Hire patients rest a bare foot in a hard plastic boot for hours, so it needs a soft lining. We build 2,000 boots a year, each with one lining.

The datum is the boot's inner floor at the centre of its round heel. The floor is flat and 98 mm wide. The heads of the four M3 countersunk screws that hold the boot to its foot plate lie flush in it, 30 and 165 mm ahead of the datum and 22 mm to each side. A recess from moulding, 8 mm across and 3 mm deep, lies on the centre line 50 mm ahead. The heel is a half circle of 49 mm radius, and the toe wall is 212 mm ahead of the datum. The walls flare outward by 3°, and the corner between floor and wall has a 4 mm radius. The rim is only 5 mm high along the forefoot. From 70 mm ahead of the datum it climbs toward the heel and ends 89 mm high behind it.

The foot presses with about 60 N. The rim must not chafe the skin, and the lining has to wipe clean between patients.

Wiping clean rules out open foam and seams that hold dirt. I use closed-cell foam, pressed hot in a shut mould, so sole, walls and heel come out as one piece. A flat-cut sheet would have to be joined where it wraps round the heel.

The outside follows the boot: 49 mm heel radius, 3° flare and 4 mm lower corner. It drops in and can be glued over its whole face, but for the 8 mm recess, which the foam bridges. The boot's four screws must be tight first, as the lining covers them. The foam is 4 mm thick, which cushions the foot and still leaves 90 mm of width at the floor. The inner corner has a 2 mm radius, so a cloth reaches into it.

The edge follows the boot's rim but stands proud of it all round, by 3 mm where the rim is level and up to about 4 mm where it is steep. Skin then meets foam before it meets plastic, both along the low forefoot and at the tall tongue behind the heel.

The model, in FreeCAD:

```python
"""Boot liner. The origin is on the boot's underside, 3 mm below the datum on its inner floor; x runs toward the toes and z up."""

import math

import FreeCAD as App
import Part
from FreeCAD import Vector

WIDTH = 270
LINER_T = 4
BOOT_HALF = 52
BOOT_TOE = 215
BOOT_T = 3
BOOT_DRAFT = 3
BOOT_EDGE = 7
BOOT_RIM = ((70, 8), (20, 19), (-20, 25), (-34, 52), (-36, 92))  # along the sole, height


def outline(*corners):
    """A polygon whose corners are (x, z) or (x, z, radius)."""
    points = [Vector(corner[0], 0, corner[1]) for corner in corners]
    path = []  # the points where each corner starts, peaks and ends
    for i, (x, z, *radius) in enumerate(corners):
        point = points[i]
        if not radius:
            path.append([point])
            continue
        back = (points[i - 1] - point).normalize()
        ahead = (points[(i + 1) % len(points)] - point).normalize()
        half_angle = back.getAngle(ahead) / 2
        reach = radius[0] / math.tan(half_angle)
        peak = radius[0] / math.sin(half_angle) - radius[0]
        path.append([point + back * reach, point + (back + ahead).normalize() * peak, point + ahead * reach])
    edges = []
    for i, corner in enumerate(path):
        if len(corner) == 3:
            edges.append(Part.Arc(*corner).toShape())
        edges.append(Part.LineSegment(corner[-1], path[(i + 1) % len(path)][0]).toShape())
    return Part.Face(Part.Wire(edges))


def sole(inset, grow, z):
    """The sole's outline, set in by inset and then offset outward by grow, at height z."""
    half, toe = BOOT_HALF - inset, BOOT_TOE - inset
    corner = 30 - inset
    toe_radius = 1.25 * half  # through the toe and both ends of the sides
    toe_x = toe - toe_radius
    y = half - corner
    x = toe_x + math.sqrt((toe_radius - corner) ** 2 - y**2)

    half, toe, corner = half + grow, toe + grow, corner + grow
    toward_toe = Vector(x - toe_x, y, 0).normalize()
    middle = (toward_toe + Vector(0, 1, 0)).normalize()
    end = Vector(x, y, z) + toward_toe * corner
    mid = Vector(x, y, z) + middle * corner
    return Part.Wire([
        Part.Arc(Vector(0, half, z), Vector(-half, 0, z), Vector(0, -half, z)).toShape(),
        Part.LineSegment(Vector(0, -half, z), Vector(x, -half, z)).toShape(),
        Part.Arc(Vector(x, -half, z), Vector(mid.x, -mid.y, z), Vector(end.x, -end.y, z)).toShape(),
        Part.Arc(Vector(end.x, -end.y, z), Vector(toe, 0, z), end).toShape(),
        Part.Arc(end, mid, Vector(x, half, z)).toShape(),
        Part.LineSegment(Vector(x, half, z), Vector(0, half, z)).toShape(),
    ])


def boot_body(inset, edge):
    """The boot's outside, set in by inset, before its rim is trimmed."""
    height = BOOT_RIM[-1][1] + 20
    grow = height * math.tan(math.radians(BOOT_DRAFT))
    body = Part.makeLoft([sole(inset, 0, inset), sole(inset, grow, inset + height)], True, True)
    return body.makeFillet(edge, [e for e in body.Edges if e.CenterOfMass.z < inset + 1])


def boot_trim(proud):
    """Side view of all that lies under the rim: low along the foot, rising to a tongue behind the heel."""
    low, high = BOOT_RIM[0][1] + proud, BOOT_RIM[-1][1] + proud
    rim = [(x + proud, z + proud, 25) for x, z in BOOT_RIM[:-1]]
    return outline((BOOT_TOE + 40, -30), (BOOT_TOE + 40, low), *rim, (BOOT_RIM[-1][0] + proud, high, 14), (-BOOT_HALF - 40, high), (-BOOT_HALF - 40, -30))


liner = boot_body(BOOT_T, BOOT_EDGE - BOOT_T)
liner = liner.cut(boot_body(BOOT_T + LINER_T, 2))
trim = boot_trim(3).translated(Vector(0, -WIDTH, 0)).extrude(Vector(0, 2 * WIDTH, 0))
liner = liner.common(trim)

result = liner
Part.show(result)
```
